- Supports a forearm on a garden chair, and a hand when the sitter gets up.
- It spans two posts of flat aluminium tube, 40 mm wide across the chair and 14 mm thick, with three cavities.
- Datum: the point where its centre line meets the front post's. The rear post's meeting point is 463 mm behind and 22 mm above.
- Going up, the front post leans rearward 23.5° from plumb and the rear post 8°. Both posts end at these joints.
- Worst load: 700 N straight down, anywhere along it.
- No sharp ends or open tube where hands and sleeves pass; rain, sun and skin oils.
- Needed: 40,000 a year, two to a chair.

The posts are flat tube, so I carry the same 40 × 14 mm section across the top. The 40 mm face is a fair width for a forearm, and mitred joints leave no open ends.

It is extruded 6063, rolled to one plain arc of 1,250 mm radius, which a roll bender makes without special tooling. The crown lies 34 mm above the front joint, so the arm rises gently and falls a little towards the back.

Each end is cut on the plane that halves the corner with its post, so the two outlines meet. The corner turns by about 53° at the front and 90° at the rear. The joints are welded, and the frame is aged afterwards to recover its strength.

Taken as a simple beam, 700 N in the middle gives 700 × 463 / 4 = 81 Nm. With a section modulus of 890 mm³ that is 91 MPa, against a yield of about 170.

The part in CadQuery (millimetres):

```python
"""Armrest. The datum, where its centre line meets the front post's, lies at (0, -138.4, 590.3); y runs rearward and z up."""

from math import acos, cos, degrees, hypot, radians, sin, sqrt
import cadquery as cq


def ahead(point, length, angle):
    """The (y, z) that lies so far from a point, at an angle above the rearward horizontal."""
    return point[0] + length * cos(radians(angle)), point[1] + length * sin(radians(angle))


TUBE_W, TUBE_T, TUBE_R = 40, 14, 1
TUBE_WALL, TUBE_EDGE, TUBE_WEB, CAVITY_R = 1.9, 3, 1.4, 0.5  # three cavities
GROOVE_X, GROOVE_R = 6.4, 0.6
CAVITY_X = (TUBE_W - 2 * TUBE_EDGE + TUBE_WEB) / 3
CAVITY = (CAVITY_X - TUBE_WEB, TUBE_T - 2 * TUBE_WALL)
POSTS = [((-232, 375), (-132, 605)), ((311, 522), (326, 625))]  # front and rear, each from below to its top
ARM_R = 1250
ARMREST = ((150, 624), -143, 333)  # crown, and the y of its two ends before they are mitred
CENTRE = (ARMREST[0][0], ARMREST[0][1] - ARM_R)


def mitre(side):
    """The plane that halves the corner between post and armrest; its z points into the post."""
    foot, top = POSTS[side]
    length = hypot(top[0] - foot[0], top[1] - foot[1])
    up = ((top[0] - foot[0]) / length, (top[1] - foot[1]) / length)

    # where the post's line meets the armrest's arc
    dy, dz = top[0] - CENTRE[0], top[1] - CENTRE[1]
    b = dy * up[0] + dz * up[1]
    t = -b + sqrt(b**2 - (dy**2 + dz**2 - ARM_R**2))
    y, z = top[0] + t * up[0], top[1] + t * up[1]

    along = ((z - CENTRE[1]) / ARM_R, (CENTRE[0] - y) / ARM_R)
    outward = 2 * side - 1
    normal = (0, outward * along[0] - up[0], outward * along[1] - up[1])
    return cq.Plane(origin=(0, y, z), xDir=(1, 0, 0), normal=normal)


def past(plane):
    """What is cut off a tube's end: all that lies just beyond a plane."""
    return cq.Workplane(plane).box(2 * TUBE_W, 2 * TUBE_W, TUBE_W, centered=(True, True, False))


def tube_section():
    cavity = cq.Sketch().rect(*CAVITY).vertices().fillet(CAVITY_R).reset()
    return (
        cq.Sketch()
        .rect(TUBE_W, TUBE_T)
        .vertices()
        .fillet(TUBE_R)
        .reset()
        .rarray(2 * GROOVE_X, TUBE_T, 2, 2)
        .circle(GROOVE_R, mode="s")
        .reset()
        .rarray(CAVITY_X, 1, 3, 1)
        .face(cavity, mode="s")
        .reset()
    )


front, rear = (degrees(acos((y - CENTRE[0]) / ARM_R)) for y in ARMREST[1:])
arm_path = (
    cq.Workplane("YZ")
    .moveTo(*ahead(CENTRE, ARM_R, front))
    .threePointArc(ARMREST[0], ahead(CENTRE, ARM_R, rear))
)

# the cross-section's plane at the front end: x across the chair, z along the path
start = cq.Plane(
    origin=(0, *ahead(CENTRE, ARM_R, front)),
    xDir=(1, 0, 0),
    normal=(0, sin(radians(front)), -cos(radians(front))),
)

arm = cq.Workplane(start).placeSketch(tube_section()).sweep(arm_path)
for side in (0, 1):
    arm = arm.cut(past(mitre(side)))

result = arm
```
